This base carries a vacuum pump's rotor bearing and motor. Heights are from its underside, angles from the cooler; mm.

- Housing: face 43, bore 70, four M5×35 A4-80 from below on Ø84, 45°.
- Drag stators: outer bore 66 from 46.5; inner bore 50 from 48. Gas returns inside the latter.
- Bearing 16×5 from 19.2, in 1.5 rubber rings; M20×1 retainer 13–18.
- Motor 33.9×16 from 38, its potting Ø30.9 down to 31.4. Felt 29.6×3 from 27; three Ø3 wicks on Ø25.
- Cover 69.7×3, O-ring 48×2, three M3 on Ø61; oil cup Ø31.6 to 12.4.
- Exhaust G 1/4, O-ring 13×1.5: 270°, height 31. Purge G 1/8, O-ring 10×1.5: 120°, height 32.
- Flats 39.5 from axis. Cooler: two M4, pitch 30, height 21.5.
- At 180°: drive block, four M4 on 42×29, height 23; feedthrough Ø16, O-ring 16×1.5, two M3, pitch 27, height 29; thermistor Ø2.8×4.
- Balancing key Ø4 and holding pin Ø3, up to the rotor's drag hub: radius 21, 90°.

Seizure 660 Nm; 1,500 yearly.

The bearing and housing must share one axis, so I turn their seats in one chucking. 6061-T6 carries motor heat to the cooler flat; nickel protects it.

A 69.97 mm spigot centres the housing. The 50.09 mm column holds the inner stator by a 0.09 mm shrink fit. The bearing has 0.1 mm radial play in its 16.2 mm seat, so it rests on rubber; an 18.4 mm groove holds the radial ring.

Gas falls through two 6 mm ducts in the column to the exhaust bore. They leave walls of about 1 mm, among the thinnest in the part. The thermistor hole ends 7.9 mm from the bearing seat, so it reads close to the bearing.

Housing screws sit in counterbores 16 mm deep. That leaves 27 mm clamped and 8 mm of screw in the housing. In a seizure the screws see 660 / 0.042 / 4 / 14.2 = 277 MPa shear. A4-80 shears at about 0.6 × 800 = 480 MPa, so they hold.

The model, in CadQuery:

```python
"""Base."""

import math
import cadquery as cq


class Thread:
    def __init__(self, d, pitch, core):
        self.d, self.pitch, self.core = d, pitch, core


class Port:
    def __init__(self, at, z, r, face, gland, thread, depth):
        self.at, self.z, self.r = at, z, r
        self.face, self.gland = face, gland
        self.thread, self.depth = thread, depth


EDGE = 0.2  # broken edges
SLIP, SNUG = 0.05, 0.03  # play of a register, and of the one that centres the housing
WIDE_SHRINK = 0.09
M3 = Thread(3, 0.5, 2.5)
M4 = Thread(4, 0.7, 3.3)
M20 = Thread(20, 1, 19)
G8, G4 = Thread(9.728, 0.907, 8.8), Thread(13.157, 1.337, 11.8)  # ISO 228 G 1/8 and G 1/4
M5_CLEAR = 5.3
M5_CBORE = 9
THIN_GLAND = 1.15
GLAND = 1.5
THROAT_D = 66
BODY_D = 95
BASE_TOP = 43
STACK_BORE = 70
TIE_CIRCLE = 84
TIES = 4
TIE_AT = 45
TIE_Z = 16
FLAT_R, COOLER_PITCH, COOLER_Z, TAP_DEPTH = 39.5, 30, 21.5, 8
SPIGOT_TOP, REGISTER_TOP, COLUMN_D, COLUMN_TOP = 46.5, 48, 50, 57
DUCT_D, DUCT_R, DUCT_PITCH = 6, 20.7, 7  # from the drag stage down to the exhaust
LID_D = 70
LID_T = 3
LID_CIRCLE = 61
LID_SCREWS = 3
LID_GLAND_D = 53.5
ACCESS_D, ACCESS_AT = 4.5, 90  # from under the cover up to the drag hub, for the balancing key and the holding pin
EXHAUST = Port(270, 31, 46, 20, 17, G4, 18.5)
PURGE = Port(120, 32, 46.5, 17, 13.5, G8, 13)
PURGE_BORE = 3.5
ADAPTER_AT = 180
ADAPTER_Z = 23
ADAPTER_HOLES = [(x, y) for x in (-21, 21) for y in (-14.5, 14.5)]
HEADER_Z = 29
HEADER_PITCH = 27
WELL_D = 16
WELL_R = 20
WELL_GLAND_D = 20
LEAD_Z, LEAD_HOLE, SENSOR_Z, SENSOR_D, SENSOR_L = 33.5, 6, 24.5, 3, 4
SUMP_D = 32
SUMP_TOP = 13
WICK_D = 3
WICK_CIRCLE = 25
WICKS = 3
CATCH_D = 29
CATCH_Z = 27
BEARING_D = 16
BEARING_W = 5
BEARING_Z = 19.2
SEAT_D, LIP_D, DAMPER_H, DAMPER_W = 16.2, 12, 1.2, 2
SEAT_Z, SEAT_TOP = BEARING_Z - DAMPER_H, BEARING_Z + BEARING_W + DAMPER_H
DAMPER_D, DAMPER_Z = BEARING_D + 2 * DAMPER_H, BEARING_Z + (BEARING_W - DAMPER_W) / 2
ROOM_D = 31
ROOM_Z = 30
CORE_D = 34
CORE_Z = 38
HUB_CIRCLE = 42


def stepped(origin, *steps, bore=False):
    """Turned contour as (diameter, z above origin), from steps of (diameter, top[, chamfer])."""
    way, points, low = -1 if bore else 1, [], 0
    for i, (d, top, *given) in enumerate(steps):
        c, high = given[0] if given else EDGE, top - origin
        proud = [c > 0 and (not 0 <= j < len(steps) or way * (d - steps[j][0]) > 2 * c) for j in (i - 1, i + 1)]
        points += [(d - 2 * way * c, low), (d, low + c)] if proud[0] else [(d, low)]
        points += [(d, high - c), (d - 2 * way * c, high)] if proud[1] else [(d, high)]
        low = high
    return points


def turned(outside, inside):
    """Solid revolved from the half section between two contours."""
    points = [(d / 2, z) for d, z in outside + inside[::-1]]
    return cq.Workplane("XZ").polyline(points).close().revolve(360, (0, 0, 0), (0, 1, 0))


def band(d, bore, z, width):
    """Ring that cuts a square groove."""
    return turned([(d, z), (d, z + width)], [(bore, z), (bore, z + width)])


def radial(angle, r, z):
    """Workplane on the pump's side: z points outward, y up."""
    c, s = math.cos(math.radians(angle)), math.sin(math.radians(angle))
    return cq.Workplane(cq.Plane(origin=(r * c, r * s, z), xDir=(-s, c, 0), normal=(c, s, 0)))


def drill(places, d, depth):
    return places.circle(d / 2).extrude(-depth)


def tapped(places, thread, depth):
    return drill(places, thread.d, depth).union(drill(places, thread.core, depth + 3 * thread.pitch))


def port_hole(port):
    place = radial(port.at, port.r, port.z)
    return (
        place.circle(port.face / 2).extrude(2)
        .union(drill(place, port.gland, THIN_GLAND))
        .union(tapped(place, port.thread, port.depth))
    )


def base_contours():
    return (stepped(0, (BODY_D, BASE_TOP, 0.5), (STACK_BORE - SNUG, SPIGOT_TOP), (THROAT_D - SLIP, REGISTER_TOP), (COLUMN_D + WIDE_SHRINK, COLUMN_TOP)),
            stepped(0, (LID_D, LID_T), (LID_GLAND_D, LID_T + GLAND), (SUMP_D, SUMP_TOP), (M20.d, SEAT_Z, 0), (SEAT_D, SEAT_TOP),
                    (LIP_D, CATCH_Z, 0), (CATCH_D, ROOM_Z), (ROOM_D, CORE_Z), (CORE_D, COLUMN_TOP), bore=True))


base = (
    turned(*base_contours())
    .cut(band(DAMPER_D, LIP_D, DAMPER_Z, DAMPER_W))
    .intersect(cq.Workplane("XY").box(2 * FLAT_R, 2 * BODY_D, COLUMN_TOP, centered=(True, True, False)))
)

# underside: housing screws, cover screws, oil returns, way to the drag hub
underside = cq.Plane(origin=(0, 0, 0), xDir=(1, 0, 0), normal=(0, 0, -1))  # seen from below, so angles run backward
ties = cq.Workplane(underside).polarArray(TIE_CIRCLE / 2, -TIE_AT, 360, TIES)
lid_screws = cq.Workplane(underside).polarArray(LID_CIRCLE / 2, 0, 360, LID_SCREWS)
wicks = cq.Workplane(underside).polarArray(WICK_CIRCLE / 2, 0, 360, WICKS)
access = cq.Workplane(underside).polarArray(HUB_CIRCLE / 2, -ACCESS_AT, 360, 1)
base = (
    base.cut(drill(ties, M5_CLEAR, COLUMN_TOP))
    .cut(drill(ties, M5_CBORE, TIE_Z))
    .cut(tapped(lid_screws, M3, LID_T + TAP_DEPTH))
    .cut(drill(wicks, WICK_D, COLUMN_TOP))
    .cut(drill(access, ACCESS_D, COLUMN_TOP))
)

# gas ways
drilled = turned([(0, -0.3 * G4.core), (G4.core, 0), (G4.core, EXHAUST.r)], [(0, EXHAUST.r)])
drilled = drilled.val().moved(radial(EXHAUST.at, DUCT_R, EXHAUST.z).plane.location)
ducts = cq.Workplane("XY", origin=(0, -DUCT_R, COLUMN_TOP)).rarray(DUCT_PITCH, 1, 2, 1)
base = (
    base.cut(port_hole(EXHAUST))
    .cut(cq.Workplane(obj=drilled))
    .cut(drill(ducts, DUCT_D, COLUMN_TOP - EXHAUST.z))
    .cut(port_hole(PURGE))
    .cut(drill(radial(PURGE.at, PURGE.r, PURGE.z), PURGE_BORE, PURGE.r - LIP_D))
)

# cooler flat
base = base.cut(tapped(radial(0, FLAT_R, COOLER_Z).rarray(COOLER_PITCH, 1, 2, 1), M4, TAP_DEPTH))

# adapter flat: screws, wire well, thermistor seat
header = radial(ADAPTER_AT, FLAT_R, HEADER_Z)
base = (
    base.cut(tapped(radial(ADAPTER_AT, FLAT_R, ADAPTER_Z).pushPoints(ADAPTER_HOLES), M4, TAP_DEPTH))
    .cut(drill(header, WELL_GLAND_D, THIN_GLAND))
    .cut(drill(header, WELL_D, FLAT_R - WELL_R))
    .cut(tapped(header.rarray(HEADER_PITCH, 1, 2, 1), M3, TAP_DEPTH))
    .cut(drill(radial(ADAPTER_AT, WELL_R, LEAD_Z), LEAD_HOLE, WELL_R - LIP_D))
    .cut(drill(radial(ADAPTER_AT, WELL_R, SENSOR_Z), SENSOR_D, SENSOR_L))
)

result = base
```
